- Carries a rubber tyre under a toy robot's foot. Two sit on each driven axle, one at each end, facing opposite ways; 400,000 a year.
- Distances are from the axle's middle.
- Axle: 2 across with a knurl of 2.15, from a shoulder at 8.35 to its end at 15.
- Gearbox: a bearing boss, 6 across, ends at 8.2.
- Tyre: 5.8 wide, from 8.5 to 14.3; bore 23.4 before it is stretched on, outside 30.
- The opening in the sole ends at 15.65.
- Torque up to 24 mN m, should one wheel take it all; about 2 N of weight.
- Pushed on by machine, without glue.

The torque has to pass from a 2 mm shaft into plastic: 24 mN m at 1 mm radius is 24 N round the knurl. ABS is stiff enough to hold that, with a bore of 1.97 that the knurl cuts into by 0.09 a side, over nearly the whole hub. The hub starts at the axle's shoulder, so pressing stops by itself, 0.15 clear of the bearing.

The rim is about 24 across and stretches the tyre by some 2.5 per cent. A flange of 26 on the outer side keeps the tyre from walking off, and stays 2 inside its tread.

Between hub and rim there is only a web of 1.5, in the middle of the width. Dished from both sides, the moulding has no thick places to sink, and one shape serves both ends of the axle.

CAD program (OpenSCAD, mm):

```openscad
// Drive wheel.

$fn = 96;

WALL = 1.5;
BOSS_D = 4.6;
SHAFT_D = 2;
WHEEL_Z = 8.35;
WHEEL_W = 6.9;
RIM_R = 12;
TYRE_W = 5.8;

eps = 0.01;

// A half section of (radius, z), revolved about z.
module turned(points) {
    rotate_extrude()
        polygon(points);
}

module shaft_bore(d, z0, z1) {
    turned([
        [0, z0 - eps],
        [d / 2 + 0.15, z0 - eps],
        [d / 2 + 0.15, z0],
        [d / 2, z0 + 0.3],
        [d / 2, z1 - 0.3],
        [d / 2 + 0.15, z1],
        [d / 2 + 0.15, z1 + eps],
        [0, z1 + eps]
    ]);
}

// Hub, web and rim, dished from both sides of the web.
module wheel(rim, web_z, hole) {
    z0 = WHEEL_Z;
    z1 = WHEEL_Z + WHEEL_W;
    hub_r = BOSS_D / 2;
    inner = min([for (p = rim) p[0]]) - 1.3;

    difference() {
        turned(concat(
            [
                [0, z0],
                [hub_r, z0],
                [hub_r + 0.1, web_z],
                [inner - 0.1, web_z],
                [inner, rim[0][1]]
            ],
            rim,
            [
                [inner, z1],
                [inner - 0.1, web_z + WALL],
                [hub_r + 0.1, web_z + WALL],
                [hub_r, z1],
                [0, z1]
            ]
        ));
        shaft_bore(hole, z0, z1);
    }
}

TYRE_Z = WHEEL_Z + 0.15;
WEB_Z = WHEEL_Z + (WHEEL_W - WALL) / 2;

top = TYRE_Z + TYRE_W;

wheel(
    [
        [RIM_R - 0.3, TYRE_Z],
        [RIM_R - 0.02, TYRE_Z + 0.5],
        [RIM_R + 0.03, top],
        [RIM_R + 1, top],
        [RIM_R + 1, WHEEL_Z + WHEEL_W]
    ],
    WEB_Z,
    SHAFT_D - 0.03
);
```
